- Encloses the arcs of a three-pole motor contactor (400 V, 25 A) and separates its phases. A screwdriver must free it from the front for contact inspection.
- Datum: deck centre, z up. Poles lie at x = 0 and ±22 mm, each along y.
- Seats: two pads 5 mm above the deck, beyond x = ±33.6, with M4 threads at x = ±38.
- Deck grooves at x = ±11: 3.2 wide, 2.5 deep, ending at y = ±30.8.
- Fixed contacts: 10 wide, tops at z = 3, running outward from y = ±9.5. Their 7 mm screw heads at y = ±28.5 reach z = 6.8.
- Cable clamps: 14.6 wide, at y = ±38.7.
- Moving pins at the pole centres reach z = 23.
- Six steel arc plates to hold: U-shaped, 16.2 wide, y = ±11 to ±22.1, up to z = 23.5. The back of each U, at the chamber's end, spans only z = 6 to 15, so gas can pass above it.
- Stalled motors mean breaking 7.2 × 25 = 180 A; hot gas must escape.
- Height limit: z = 45.
- 50,000 a year.

Arcs burn under this cover, so it is compression moulded in melamine, which resists tracking.

Each pole has its own chamber, 17 × 45 mm at the mouth and 23.3 mm deep, with 5 mm of wall to the next. The 1° draft wedges the arc plates near the roof, and ribs stop them sliding inward. Tongues 2.3 mm deep enter the deck grooves and lengthen the path between phases. Outside, barriers that reach z = 31 stand between the cable clamps.

Gas leaves through a slot at each chamber end, which meets a recess in the outer face. The two mould halves shut off against each other there, so the vents need no slides. A 2 mm wall, cut by that slot and the contact's passage, screens each contact screw from the arc.

The cover sits on two ears, with its rim 0.2 mm clear of the deck, so the ears take the clamping. Two M4 screws free it. Holes of 9.5 mm over the pins show whether the contactor has closed.

The part in build123d (millimetres):

```python
"""Arc cover."""

from math import radians, tan
from build123d import *

DRAFT = 1
CUT = Mode.SUBTRACT
SIDES = (-1, 1)
FLANGE_X = 44.5
BASE_H = 53
TOWER_X = 34.7
TOWER_Y = 34
PITCH = 22
POLES = (-PITCH, 0, PITCH)
BODY_H = 32
CHAMBER_H = 37
PEDESTAL_Y = 44.5
COVER_H, BARRIER_H, EAR_T, COVER_SCREW_X = 26.5, 31, 5.5, 38
ARC_ROOM_X, ARC_ROOM_Y, ARC_ROOM_H, TONGUE_Y, TONGUE_H = 8.5, 22.5, 23.5, 30.5, 2.3
CHUTE_Y = 11
VENT_W, VENT_Y, VENT_TOP, NICHE_W, NICHE_H = 2.8, 29.2, 22, 11.6, 11.8
EAR_Z, RIM_GAP = CHAMBER_H - BODY_H, 0.2  # the cover seats on its ears, clear of the deck
CONTACT_T = 2
FIXING_Y = 28.5
BED_H = 1


def pm(half, middle=0):
    return middle - half, middle + half


def lean(height):
    return height * tan(radians(DRAFT))


def drafted(outline, span, axis="z", mode=Mode.ADD, draft=DRAFT):
    """Extrudes an outline along an axis from span[0] to span[1], narrowing by the draft."""
    plane, way = {"x": (Plane.YZ, 1), "y": (Plane.XZ, -1), "z": (Plane.XY, 1)}[axis]
    start, end = (way * s for s in span)
    face = outline.faces()[0]
    solid = Solid.extrude_taper(face, (0, 0, abs(end - start)), draft) if draft else Solid.extrude(face, (0, 0, abs(end - start)))
    return add(plane * Pos(0, 0, start) * (solid if end > start else solid.mirror(Plane.XY)), mode=mode)


def block(x, y, z, axis="z", r=0, mode=Mode.ADD, draft=DRAFT):
    """A drafted block between limits; it is widest at the first limit on its axis."""
    span, u, v = {"x": (x, y, z), "y": (y, x, z), "z": (z, x, y)}[axis]
    return prism([(u[0], v[0]), (u[1], v[0]), (u[1], v[1]), (u[0], v[1])], span, axis, r, mode, draft)


def prism(points, span, axis="z", r=0, mode=Mode.ADD, draft=DRAFT):
    anticlockwise = sum(a[0] * b[1] - a[1] * b[0] for a, b in zip(points, points[1:] + points[:1])) > 0
    with BuildSketch() as outline:
        Polygon(*(points if anticlockwise else points[::-1]), align=None)
        if r:
            fillet(outline.vertices(), r)
    return drafted(outline.sketch, span, axis, mode, draft)


def boss(at, d, span, axis="z", mode=Mode.ADD, draft=DRAFT):
    with BuildSketch() as outline:
        with Locations(at):
            Circle(d / 2)
    return drafted(outline.sketch, span, axis, mode, draft)


def bore(at, d, span, axis="z"):
    return boss(at, d, span, axis, CUT, draft=0)


BODY_X, BODY_Y = TOWER_X - lean(BASE_H), TOWER_Y - lean(BASE_H)
COVER_X, COVER_Y = BODY_X - lean(BODY_H), BODY_Y - lean(BODY_H)


def cover_openings(mode):
    """At each end of a pole: the vent, and the niche that keeps the contact's fixing screw out of the arc chamber."""
    with PolarLocations(0, 2):
        for x in POLES:
            block(pm(VENT_W / 2, x), (ARC_ROOM_Y - 2, VENT_Y), (0, VENT_TOP), mode=mode)
            block(pm(NICHE_W / 2, x), (FIXING_Y - 4, COVER_Y + 1), (0, NICHE_H), mode=mode)
            block(pm(NICHE_W / 2, x), (ARC_ROOM_Y - 2, FIXING_Y), (0, BED_H + CONTACT_T + 0.3), mode=mode)


CORNERS = [(sx, sy) for sy in SIDES for sx in SIDES]

with BuildPart() as cover:
    block(pm(COVER_X), pm(COVER_Y), (0, COVER_H), r=2.5)
    fillet(cover.edges().group_by(Axis.Z)[-1], 1)
    with PolarLocations(0, 2):
        block((COVER_X - 0.3, FLANGE_X), pm(11), (0, EAR_Z), mode=CUT)
        prism([(COVER_X - 2, -10.5), (42.9, -7), (42.9, 7), (COVER_X - 2, 10.5)], (EAR_Z, EAR_Z + EAR_T), r=1.5)
        boss((COVER_SCREW_X, 0), 12, (COVER_H, EAR_Z + EAR_T), mode=CUT)
        boss((COVER_SCREW_X, 0), 4.6, (EAR_Z + EAR_T, EAR_Z), mode=CUT)
        for s in SIDES:  # phase barriers
            block(pm(1.7, s * PITCH / 2), (22, PEDESTAL_Y), (0, BARRIER_H))
        prism([(34.5, BARRIER_H), (PEDESTAL_Y, BARRIER_H - 6.5), (PEDESTAL_Y, BARRIER_H)], pm(PITCH), "x", mode=CUT, draft=0)
    for x in POLES:
        block(pm(ARC_ROOM_X, x), pm(ARC_ROOM_Y), (0, ARC_ROOM_H), r=1.5, mode=CUT)  # arc chamber
        for sx, sy in CORNERS:  # ribs that keep the arc chutes
            block(pm(1.4, x + sx * ARC_ROOM_X), pm(1.1, sy * (CHUTE_Y - 1.2)), (ARC_ROOM_H, 0))
        bore((x, 0), 9.5, (ARC_ROOM_H, COVER_H))
        bore((x, 0), 11, (COVER_H - 1.2, COVER_H))
        with PolarLocations(0, 2):  # a vent in a round-ended recess at each end
            with Locations(Pos(x, VENT_Y - 0.8, COVER_H) * Rot(DRAFT, 0, 0)):
                prism([(-3.2, 4), (-2.9, -12.5), (2.9, -12.5), (3.2, 4)], (0, 5), "y", r=2.8, mode=CUT, draft=0)
    cover_openings(CUT)
    with GridLocations(52, 38, 2, 2):  # ejector pads
        bore((0, 0), 8, (COVER_H - 0.2, COVER_H))
    split(bisect_by=Plane.XY.offset(RIM_GAP))
    for s in SIDES:  # tongues between phases
        block(pm(1.3, s * PITCH / 2), pm(TONGUE_Y), (RIM_GAP, -TONGUE_H))

result = cover.part
```
